Behind this cover, a bridge's motor and cable chain move inside a machine's hood, and fitters must reach them through an upright opening 680 mm long and 210 mm high with 15 mm corner radii. Measured from the opening's centre, M4 threads sit at 350 mm left and right and at the middle, each 115 mm above and below. The flat face around is free for 800 x 300 mm. Someone may lean on the cover with a hand, 50 N, and it must not bow in noticeably. Each machine takes one, so 200 are made a year for indoor use.

A flat face and a row of threads need only a flat plate: 1.5 mm DC01, laser-cut, with no bends to set up or align.

The outline is 720 x 250 mm, so it laps the opening by 20 mm all round. The six screws stand in the middle of that lap, 10 mm from the cover's edge. Their 4.5 mm holes give 0.25 mm of play each way, enough for threads placed by laser-cut holes. The outer corners have a 5 mm radius, so they do not catch a sleeve.

A hand's 50 N, taken by a 350 mm long strip between the upper and lower screws, bends it by 50 x 230³ / (48 x 210,000 x 98) = 0.6 mm. That needs no stiffening fold.

The model, in build123d:

```python
"""Hood cover."""

from collections import namedtuple
from build123d import *

RIGHT = (1, 0, 0)
BACK = (0, 1, 0)
UP = (0, 0, 1)
DOWN = (0, 0, -1)
CUT = Mode.SUBTRACT
CLEAR = {3: 3.4, 4: 4.5, 5: 5.5, 6: 6.6, 8: 9}  # ISO 273 clearance holes
DRILL_POINT = 0.3  # height of a 118 degree point, in diameters
Holes = namedtuple("Holes", "mouths way d depth pitch blind recess sink reamed", defaults=(0, False, None, 0, False))


def clearance(mouths, way, size, depth, **more):
    return Holes(mouths, way, CLEAR[size], depth, **more)


def about(size, middle=0):
    """The span of that size about a middle."""
    return middle - size / 2, middle + size / 2


SKIN = 1.5
HOOD_COVER = (720, 250)
COVER_LAP = 20


def cover_screws(size):
    """Six places round a cover of that size, about its middle."""
    return [(u, v) for u in (*about(size[0] - COVER_LAP), 0) for v in about(size[1] - COVER_LAP)]


PLANES = {"x": Plane.YZ, "y": Plane.XZ, "z": Plane.XY}
WAYS = {"x": RIGHT, "y": BACK, "z": UP}


def prism(sketch, axis, span, mode=Mode.ADD):
    """Extrudes a sketch over a span of an axis; the sketch's coordinates are the other two, in alphabetical order."""
    extrude(Pos(Vector(WAYS[axis]) * span[0]) * (PLANES[axis] * sketch), amount=span[1] - span[0], dir=WAYS[axis], mode=mode)


def outline(corners, radius=0):
    with BuildSketch() as sketch:
        Polygon(*corners, align=None)
        if radius:
            fillet(sketch.vertices(), radius)
    return sketch.sketch


def window(us, vs, radius=0):
    return outline([(us[0], vs[0]), (us[1], vs[0]), (us[1], vs[1]), (us[0], vs[1])], radius)


def turned(*profile, mode=Mode.ADD):
    """Revolves a profile of (diameter, z) about the z axis."""
    revolve(Plane.XZ * outline([(d / 2, z) for d, z in profile]), Axis.Z, mode=mode)


def drill(*patterns):
    """Cuts patterns of holes. A blind thread is drilled three pitches deeper, and blind holes end in the drill's point."""
    for h in patterns:
        core, deep = h.d - h.pitch, h.depth + 3 * h.pitch
        mouth = [(h.d, 0)]
        if h.recess:
            mouth = [(h.recess[0], 0), h.recess, (h.d, h.recess[1])]
        if h.sink:
            mouth = [(h.sink, 0), (h.d, (h.sink - h.d) / 2)]
        pilot = [(core, h.depth), (core, deep)] if h.pitch else []
        floor = [*pilot, (0, deep + DRILL_POINT * core)] if h.blind else [(0, h.depth)]
        with BuildPart(mode=Mode.PRIVATE) as tool:
            turned((0, 0), *mouth, (h.d, h.depth), *floor)
        with Locations(*[Plane(at, z_dir=h.way) for at in h.mouths]):
            add(tool.part, mode=CUT)


def cover_holes(size):
    return clearance([(u, v, SKIN) for u, v in cover_screws(size)], DOWN, 4, SKIN)


with BuildPart() as cover:
    prism(window(about(HOOD_COVER[0]), about(HOOD_COVER[1]), 5), "z", (0, SKIN))
    drill(cover_holes(HOOD_COVER))

result = cover.part
```
